Side wall of a small satellite, with its two corner rails; four a year. Origin: mid-width, at the rails' feet; x to the right, seen from outside; mm.

- Rails: 127 long, 100 over both outer faces, sliding in a carrier's guides. Their side face lies 5 outside the wall's inner face, the panel plane 3.
- Bottom deck: M2 at x ±12, ±34, y 5.5. Top deck: M1.6 at x ±14.7, ±37.5, y 118.2, through an equipment band that lies flat on the outside, y 107.4 to 122.3.
- Cross ribs, from x ±48 inward by 7.5: y 40.5 to 68.5, and from 109 up; M2 at x ±43.3, y 43.3, 65.7, 112, 119.5.
- Solar panel: M1.6 at x ±40.3, y 5.5, 103.5, lying flat.
- Switches: M1.6 at x ±37.85, ±44.35, y 20.8.
- Launch lock: M2 at (8.7, 56.8), (-8.7, 52.2); lead at (-1.3, 59.3). It brings 90 N, 1.3 N m of tilt and 2 of twist.
- Antenna, 3 mm: (0, 111). Tie knots, 3 mm: x -36.5, -17.5, -13, 9.5, y 53.2.

One shape serves both sides.

The rails have to hold 100 mm and slide, so I mill them in one piece with the wall, from 7075, and hard anodise it. The ribs' pockets and the tapped holes are masked for that: a coat of 0.05 mm grows 0.025 mm on each face, which would use up the pockets' 0.05 mm of play and bind the M1.6 threads. Each rail is 4 mm square on a 3 mm plate.

Two windows, 70 mm wide, take out weight. They leave 13 mm at each side for the rib and panel screws, and a bridge 17 mm high, from y 46 to 63, which carries the launch lock and the knots.

The ribs' ends lie in pockets 1 mm deep, so the pocket walls take most of the vertical shear off the M2 screws; the upper pockets are open at the top and take it only downward. Small round reliefs in the pockets' inner corners let square rib ends seat. The panel and the band lie flat on the outside, so the M2 heads are countersunk. A 4.5 mm head goes 1.15 mm deep, and over a pocket that still leaves 0.85 mm of the 2 mm under it.

All holes are in every frame, also those that only one side uses: one program, one spare.

The model, in CadQuery:

```python
"""Side frame. Lies with its inner face on z = 0; y is the height."""

import cadquery as cq

SIDE = 100  # over the rails, CubeSat Design Specification
HEIGHT = 127
RAIL = 4
FACE = 48  # from the middle to the faces that carry panels and bands
FRAME_T = 3
INNER = FACE - FRAME_T
FRAME_Z = (2.5, 122.5)
FRAME_WINDOWS = [(9.5, 46), (63, 103)]  # lower and upper edge
WINDOW_W = 70
RELIEF_D = 2.2  # cutter relief beside the rails
CORNER_R = 3.2  # half the radius of the windows' corners
TRAY_RIM = (6.5, 8.5)  # width and top
LEAD_D = 3  # holes for leads
RIB_DEPTH = 7.5  # at the ends of the cross ribs
TOP_RIB_Z = (98, 109)  # lower edge of web and of lugs
BULKHEAD_H = 28
TENON = 1
TENON_PLAY = 0.05
RIB_SCREW_Y = 43.3
TOP_RIB_SCREW_Z = (112, 119.5)
BULKHEAD_SCREW_DZ = 11.2
TRAY_SCREWS = [(y, 5.5) for y in (-34, -12, 12, 34)]
M2, M2_CLEAR, M2_SINK = 2, 2.2, 4.5
M16 = 1.6
M16_CLEAR = 1.8
ARM_Z = 54.5  # middle of the panels, and the base axis
PANEL_SCREWS = [(x, z) for x in (-40.3, 40.3) for z in (-49, 49)]  # in the clipped corners
BURN_RESISTOR_Z = -1.3
STRIP_X = (-8, 4.5)  # a sensor and a resistor at each
LOCK_STRIP_X = (-31.5, -22.5)  # the same beside the side lock
KNOT_HOLE = 3
TIE_OFF = 5  # from a resistor to its hole: the whip lies between the two resistors, and the tie is drawn down hard over both
TIE_X, LOCK_TIE_X = [(first - TIE_OFF, last + TIE_OFF) for first, last in (STRIP_X, LOCK_STRIP_X)]
BAND_SCREWS = [(x, 118.2) for x in (-37.5, -14.7, 14.7, 37.5)]
ANTENNA_Z = 111
FEED_D = 3
SUB_MICROSWITCH_H = 6.5  # case height
SUB_MICROSWITCH_BELOW = 1.5  # mounting holes above the case's foot
SUB_MICROSWITCH_PITCH = 6.5  # between the mounting holes
SUB_MICROSWITCH_TOP = SUB_MICROSWITCH_H - SUB_MICROSWITCH_BELOW  # the case's top, above the holes
SWITCH_TRAVEL = 2.3  # until the push rod's head lies on the case; the contact opens at 0.8
PUSH_STROKE = 2  # drawn pressed, level with the rails' feet: 1.2 past the switching point
PUSH_HEAD = (3.4, 5)
PUSH_LENGTH = TRAY_RIM[1] + PUSH_STROKE
SWITCH_Y = 41.1
SWITCH_Z = PUSH_LENGTH + PUSH_HEAD[1] + SWITCH_TRAVEL - PUSH_STROKE + SUB_MICROSWITCH_TOP
SWITCH_SCREWS = [(SWITCH_Y + s * SUB_MICROSWITCH_PITCH / 2, SWITCH_Z) for s in (-1, 1)]
SIDE_LOCK = cq.Location(cq.Vector(0, ARM_Z, 0), cq.Vector(0, 0, 1), 15)
TOWER_SCREWS, TOWER_LEAD = [(-9, 0), (9, 0)], (0, 5)


def lock_holes(lock, points):
    return [(lock * cq.Location(cq.Vector(*p))).toTuple()[0][:2] for p in points]


FRAME_SUNK = [*TRAY_SCREWS, *[(s * RIB_SCREW_Y, z) for s in (-1, 1) for z in (*TOP_RIB_SCREW_Z, ARM_Z - BULKHEAD_SCREW_DZ, ARM_Z + BULKHEAD_SCREW_DZ)]]
FRAME_SWITCH = [(s * y, z) for s in (-1, 1) for y, z in SWITCH_SCREWS]
FRAME_PANEL = [(x, ARM_Z + z) for x, z in PANEL_SCREWS]
FRAME_KNOTS = [(x, ARM_Z + BURN_RESISTOR_Z) for x in (*TIE_X, *LOCK_TIE_X)]
FRAME_LOCK, FRAME_LEAD = lock_holes(SIDE_LOCK, TOWER_SCREWS), lock_holes(SIDE_LOCK, [TOWER_LEAD])
FRAME_POCKETS = [(ARM_Z - (BULKHEAD_H + TENON_PLAY) / 2, ARM_Z + (BULKHEAD_H + TENON_PLAY) / 2), (TOP_RIB_Z[1] - TENON_PLAY / 2, HEIGHT)]  # lower and upper edge

rail_x = (SIDE - RAIL) / 2
frame = cq.Workplane("XY", origin=(0, FRAME_Z[0], 0)).box(2 * FACE, FRAME_Z[1] - FRAME_Z[0], FRAME_T, centered=(True, False, False))
for low, high in FRAME_WINDOWS:
    frame = frame.cut(
        cq.Workplane("XY", origin=(0, (low + high) / 2, 0))
        .rect(WINDOW_W, high - low)
        .extrude(FRAME_T)
        .edges("|Z")
        .fillet(2 * CORNER_R)
    )
frame = frame.cut(
    cq.Workplane("XY")
    .pushPoints([(s * (SIDE / 2 - RAIL - RELIEF_D / 2), z) for s in (-1, 1) for z in FRAME_Z])
    .circle(RELIEF_D / 2)
    .extrude(FRAME_T)
)
for low, high in FRAME_POCKETS:
    middle = cq.Workplane("XY", origin=(0, (low + high) / 2, 0))
    frame = frame.cut(middle.rarray(2 * FACE, 1, 2, 1).rect(2 * RIB_DEPTH, high - low).extrude(TENON))
    frame = frame.cut(
        cq.Workplane("XY", origin=(0, (low + high) / 2, 0))
        .rarray(2 * (FACE - RIB_DEPTH + RELIEF_D / 4), high - low - RELIEF_D / 2, 2, 2)
        .circle(RELIEF_D / 2)
        .extrude(TENON)
    )
frame = frame.union(
    cq.Workplane("XY", origin=(0, HEIGHT / 2, rail_x - INNER))
    .rarray(2 * rail_x, 1, 2, 1)
    .box(RAIL, HEIGHT, RAIL)
)

outside = cq.Workplane("XY", origin=(0, 0, FRAME_T))
frame = frame.copyWorkplane(outside).pushPoints(FRAME_SUNK).cskHole(M2_CLEAR, M2_SINK, 90)
for points, d in ((BAND_SCREWS, M16_CLEAR), (FRAME_SWITCH + FRAME_PANEL, M16), (FRAME_LOCK, M2), (FRAME_LEAD, LEAD_D), ([(0, ANTENNA_Z)], FEED_D), (FRAME_KNOTS, KNOT_HOLE)):
    frame = frame.copyWorkplane(outside).pushPoints(points).hole(d)

result = frame
```
